In the swing drive of a palletizing robot, this gear takes the motor's torque from a pinion of module 3 with 22 teeth, 165 mm from its own axis, and passes it to a reducer's hollow input at a ratio of 4:1. Measured from the input's end face, the pinion's teeth reach from 4 mm below to 28 mm above; the input has a spigot 120 mm across and 6 mm high, six M8 threads 16 mm deep on a 73 mm radius, and a 100 mm cable sleeve through its middle, and the greased gear room is 145 mm in radius and 30 mm high. The pinion brings up to 75 N m at starts and turns at up to 3,670 rpm, and 300 gears are needed a year.

Centre distance and ratio give 88 teeth: 3 × (22 + 88) / 2 = 165 mm. The tips are then 270 mm across, inside the room.

At the pitch circle the peak force is 75 / 0.033 = 2,270 N, and the teeth run at nearly 13 m/s. I take 16MnCr5, turned, hobbed and case-hardened, with bore and flanks ground afterwards because hardening distorts them.

- The face is 26 mm wide and lies wholly within the pinion's teeth, so a small error in height costs no contact.
- The web is only 12 mm thick, in a recess 234 mm across. The 8 mm heads of the M8 screws stay 6 mm below the rim, clear of the roof.
- The recess leaves about 11 mm of rim under the tooth roots.
- The 120 mm bore centres the gear on the spigot, so the screws only clamp. It also leaves the sleeve's way open.

CAD program (build123d, mm):

```python
"""Swing wheel."""

import math
from typing import NamedTuple
from build123d import *

def polar(r, angles, centre=(0, 0)):
    return [(centre[0] + r * math.cos(math.radians(a)), centre[1] + r * math.sin(math.radians(a))) for a in angles]


def ring(r, count, start=0, centre=(0, 0)):
    return polar(r, [start + 360 * k / count for k in range(count)], centre)


PITCH = {3: 0.5, 4: 0.7, 5: 0.8, 6: 1, 8: 1.25, 10: 1.5, 12: 1.75, 16: 2, 20: 2.5, 24: 3}
TAP_DRILL = {3: 2.5, 4: 3.3, 5: 4.2, 6: 5, 8: 6.8, 10: 8.5, 12: 10.2, 16: 14, 20: 17.5, 24: 21}
CLEAR = {3: 3.4, 4: 4.5, 5: 5.5, 6: 6.6, 8: 9, 10: 11, 12: 13.5, 16: 17.5, 20: 22, 24: 25}
LEAD = 0.6  # lead-in chamfer
RIM_BREAK, RIM_TIP = 1, 2  # the chamfer between a milled face and the cast skin, and the depth of the tool's tip beside it
REAMING = 0.2  # what a small reamer takes, on the diameter
BACKLASH, PRESSURE = 0.1, math.radians(20)  # taken off each gear's teeth, and their pressure angle
SWING_WHEEL_BORE, SWING_WHEEL_BOLTS = 120, ring(73, 6)
SWING_MODULE, SWING_TEETH = 3, (22, 88)
SWING_WHEEL_T = 26
SWING_WHEEL_WEB = 12
UP = (Align.CENTER, Align.CENTER, Align.MIN)
WAYS = {"+X": (1, 0, 0), "-X": (-1, 0, 0), "+Y": (0, 1, 0), "-Y": (0, -1, 0), "+Z": (0, 0, 1), "-Z": (0, 0, -1)}
CENTRE = ((0, 0),)


def spot(way, level, point=(0, 0)):
    """A place whose z looks along way, at that level; point gives the two other coordinates in the order x, y, z."""
    origin = list(point)
    origin.insert("XYZ".index(way[1]), level)
    return Plane(tuple(origin), (0, 1, 0) if way[1] == "X" else (1, 0, 0), WAYS[way]).location


def at(way, level, points=CENTRE):
    return [spot(way, level, p) for p in points]


def outline(points, radius=0, plane=Plane.XY):
    """A polygon; radius rounds all its corners, or is a list with one radius a corner."""
    radii = radius if isinstance(radius, (list, tuple)) else [radius] * len(points)
    if sum(a[0] * b[1] - a[1] * b[0] for a, b in zip(points, [*points[1:], points[0]])) < 0:
        points, radii = points[::-1], radii[::-1]
    with BuildSketch(plane) as sketch:
        Polygon(*points, align=None)
        for point, r in zip(points, radii):
            if r:
                fillet(sketch.vertices().sort_by_distance((*point, 0))[0], r)
    return sketch.sketch


def half_section(points, radius=0):
    """(radius, z) points of a round piece."""
    return outline(points, radius, Plane.XZ)


def steps(start, outside, inside=()):
    """The half section of a turned piece: (diameter, z where it ends) outside and inside, from z = start, with every edge chamfered."""

    def line(rows):
        ends = [start, *(z for _, z in rows)]
        return [(d / 2, z) for (d, _), a, b in zip(rows, ends, ends[1:]) for z in (a, b)]

    sharp = line(outside) + line(inside or [(0, outside[-1][1])])[::-1]
    points = []
    for a, b, c in zip([sharp[-1], *sharp], sharp, [*sharp[1:], sharp[0]]):
        before, after = math.dist(a, b), math.dist(b, c)
        if b[0] and (b[0] - a[0]) * (c[1] - b[1]) > (b[1] - a[1]) * (c[0] - b[0]):
            legs = [(p, far) for p, far in ((a, before), (c, after)) if far > 0.8]  # a very low shoulder becomes a cone
            size = min([LEAD, *(0.45 * far for _, far in legs)])
            points += [(b[0] + (p[0] - b[0]) * size / far, b[1] + (p[1] - b[1]) * size / far) for p, far in legs] or [b]
        else:
            points.append(b)
    return half_section(points)


class Holes(NamedTuple):
    """Holes that are drilled from the face at level, which looks along way. kind: through, open (through, with both mouths countersunk), ream, dowel (reamed blind), tap (blind) or tap through; d is a thread's size."""

    what: str
    way: str
    level: float
    points: list
    d: float
    depth: float
    kind: str = "through"
    pitch: float = 0  # if it is a fine one


class Seat(NamedTuple):
    """A round face or bore that is milled down to level from the side way. A fit has a finished wall and a lead-in at its mouth, depth over the level."""

    what: str
    way: str
    level: float
    points: list
    d: float
    depth: float
    fit: bool = False


class Flat(NamedTuple):
    """A face that is milled right across; with a corner radius, a closed pocket."""

    what: str
    way: str
    level: float
    point: tuple
    size: tuple
    depth: float
    radius: float = 0


class Slot(NamedTuple):
    """A slot of width d that is milled from the face at level; its length lies at angle."""

    what: str
    way: str
    level: float
    points: list
    d: float
    depth: float
    length: float
    angle: float


class Rim(NamedTuple):
    """The edge of a milled face at level, which is chamfered: round a boss of diameter d, or else straight from the point to end, with the metal on its right."""

    what: str
    way: str
    level: float
    points: list
    d: float = 0
    end: tuple = ()


class Spigot(NamedTuple):
    """A joint face at level, round a pilot of diameter d."""

    what: str
    way: str
    level: float
    points: list
    d: float
    depth: float
    outside: float


class Back(NamedTuple):
    """The back of a flange, which a side cutter faces in to diameter d, from the side way; it goes span degrees to each hand."""

    what: str
    way: str
    level: float
    points: list
    d: float
    depth: float
    cutter: float
    span: float = 180


def beside_rim(rim):
    """The ends of the chamfer's deepest line, seen from the start of a straight rim."""
    run = (places(rim)[0].inverse() * spot(rim.way, rim.level, rim.end)).position
    left = Vector(-run.Y, run.X).normalized() * (RIM_TIP - RIM_BREAK)
    return left, left + run


def cutter(feature):
    """The room that one feature takes out, about its own z."""
    with BuildPart() as room:
        if isinstance(feature, Spigot):
            r, h = feature.d / 2, feature.depth
            revolve(half_section([(r, 0), (feature.outside / 2, 0), (feature.outside / 2, h + 9), (r - LEAD, h + 9), (r - LEAD, h), (r, h - LEAD)]), Axis.Z)
        elif isinstance(feature, Back):
            with BuildSketch():
                if feature.span < 180:
                    SlotArc(CenterArc((0, 0), (feature.d + feature.cutter) / 2, -feature.span, 2 * feature.span), feature.cutter)
                else:
                    Circle(feature.d / 2 + feature.cutter)
                    Circle(feature.d / 2, mode=Mode.SUBTRACT)
            extrude(amount=feature.depth, dir=(0, 0, -1))
        elif isinstance(feature, Flat):
            Box(*feature.size, feature.depth, align=UP)
            if feature.radius:
                fillet(room.edges().filter_by(Axis.Z), feature.radius)
        elif isinstance(feature, Slot):
            with BuildSketch():
                SlotOverall(feature.length, feature.d, rotation=feature.angle)
            extrude(amount=-feature.depth)
        elif isinstance(feature, Rim) and feature.d:
            r = feature.d / 2 + RIM_TIP - RIM_BREAK
            revolve(half_section([(r, -RIM_TIP), (r + 2 * RIM_TIP, RIM_TIP), (r - 2 * RIM_TIP, RIM_TIP)]), Axis.Z)
        elif isinstance(feature, Rim):
            start, end = beside_rim(feature)
            with BuildSketch(Plane.XY.offset(RIM_TIP)):
                SlotCenterPoint((start + end) / 2, end, 4 * RIM_TIP)
            extrude(amount=0.1 - 2 * RIM_TIP, taper=45)
        elif isinstance(feature, Seat):
            r, h = feature.d / 2, feature.depth
            wall = [(r, h - LEAD), (r + LEAD, h), (r + LEAD, h + 1), (0, h + 1)] if feature.fit else [(r, h), (0, h)]
            revolve(half_section([(0, 0), (r, 0), *wall]), Axis.Z)
        elif feature.kind in ("tap", "dowel"):
            drill, more = (TAP_DRILL[feature.d], 3 * PITCH[feature.d]) if feature.kind == "tap" else (round(feature.d - REAMING, 1), 0.6)
            r, core, end = feature.d / 2, drill / 2, feature.depth + more
            revolve(half_section([(0, 0), (r, 0), (r, -feature.depth), (core, -feature.depth), (core, -end), (0, -end - 0.6 * core)]), Axis.Z)
        elif feature.kind == "open":
            r, h = feature.d / 2, feature.depth
            revolve(half_section([(0, 1), (r + RIM_BREAK + 1, 1), (r, -RIM_BREAK), (r, RIM_BREAK - h), (r + RIM_BREAK + 1, -h - 1), (0, -h - 1)]), Axis.Z)
        else:
            Cylinder(feature.d / 2, feature.depth, align=(Align.CENTER, Align.CENTER, Align.MAX))
    return room.part


def places(feature):
    return at(feature.way, feature.level, [feature.point] if isinstance(feature, Flat) else feature.points)


def machine(features, frame=Location()):
    """Takes the features out of the part that is being built, in their order; slanted ones are given in a frame of their own."""
    for feature in features:
        room = cutter(feature)
        with Locations(*(frame * place for place in places(feature))):
            add(room, mode=Mode.SUBTRACT)


def tooth_gap(module, teeth):
    """The gap between two involute teeth of 20 degrees, about the +x axis of the gear."""
    pitch = module * teeth / 2
    base = pitch * math.cos(PRESSURE)

    def involute(r):
        angle = math.acos(min(base / r, 1))
        return math.tan(angle) - angle

    def flank(r, hand):
        half = math.pi / (2 * teeth) + BACKLASH / (2 * pitch) + involute(r) - involute(pitch)
        return r * math.cos(half), hand * r * math.sin(half)

    def root(angle, hand):
        """A point of the fillet that the hob's round tip leaves."""
        nose, deep, a = 0.2 * module, 1.05 * module, math.radians(angle)
        middle = math.pi * module / 4 + BACKLASH / 2 - (deep * math.sin(PRESSURE) + nose) / math.cos(PRESSURE)
        x, y = pitch - deep - nose * math.sin(a), deep / math.tan(a) + nose * math.cos(a)
        return polar(math.hypot(x, y), [hand * math.degrees(math.atan2(y, x) - (deep / math.tan(a) - middle) / pitch)])[0]

    with BuildSketch() as gap:
        with BuildLine():
            for hand in (1, -1):
                ThreePointArc(root(90, hand), root(50, hand), root(25, hand))
                ThreePointArc(root(25, hand), flank(pitch + 0.2 * module, hand), flank(pitch + 1.15 * module, hand))
            Line(root(90, -1), root(90, 1))
            Line(flank(pitch + 1.15 * module, -1), flank(pitch + 1.15 * module, 1))
        make_face()
    return gap.sketch


def tooth_gaps(module, teeth, z):
    """All gaps of a spur gear at height z; a tooth stands on the +x axis."""
    gap = tooth_gap(module, teeth)
    with BuildSketch(Plane.XY.offset(z)) as gaps:
        with PolarLocations(0, teeth, 180 / teeth):
            add(gap)
    return gaps.sketch


def tip(module, teeth):
    return module * (teeth + 2)


def turned(section, features=(), rooms=()):
    with BuildPart() as piece:
        revolve(section, Axis.Z)
        machine(features)
        for room in rooms:
            add(room, mode=Mode.SUBTRACT)
    return piece.part


def teeth(module, count, start, end):
    """The room between the teeth of a spur gear."""
    with BuildPart() as room:
        extrude(tooth_gaps(module, count, start - 0.5), amount=end - start + 1)
    return room.part


class Wheel(NamedTuple):
    """A dished wheel whose web lies on z = 0."""

    module: float
    teeth: int
    face: float
    web: float
    bore: float
    bolts: list
    bolt: int

    @property
    def holes(self):
        return [Holes("screws", "+Z", self.web, self.bolts, CLEAR[self.bolt], self.web)]

    @property
    def section(self):
        return steps(0, [(tip(self.module, self.teeth), self.face)], [(self.bore, self.web), (self.module * (self.teeth - 10), self.face)])


SWING_WHEEL = Wheel(SWING_MODULE, SWING_TEETH[1], SWING_WHEEL_T, SWING_WHEEL_WEB, SWING_WHEEL_BORE, SWING_WHEEL_BOLTS, 8)
wheel = SWING_WHEEL

result = turned(wheel.section, wheel.holes, [teeth(wheel.module, wheel.teeth, 0, wheel.face)])
```
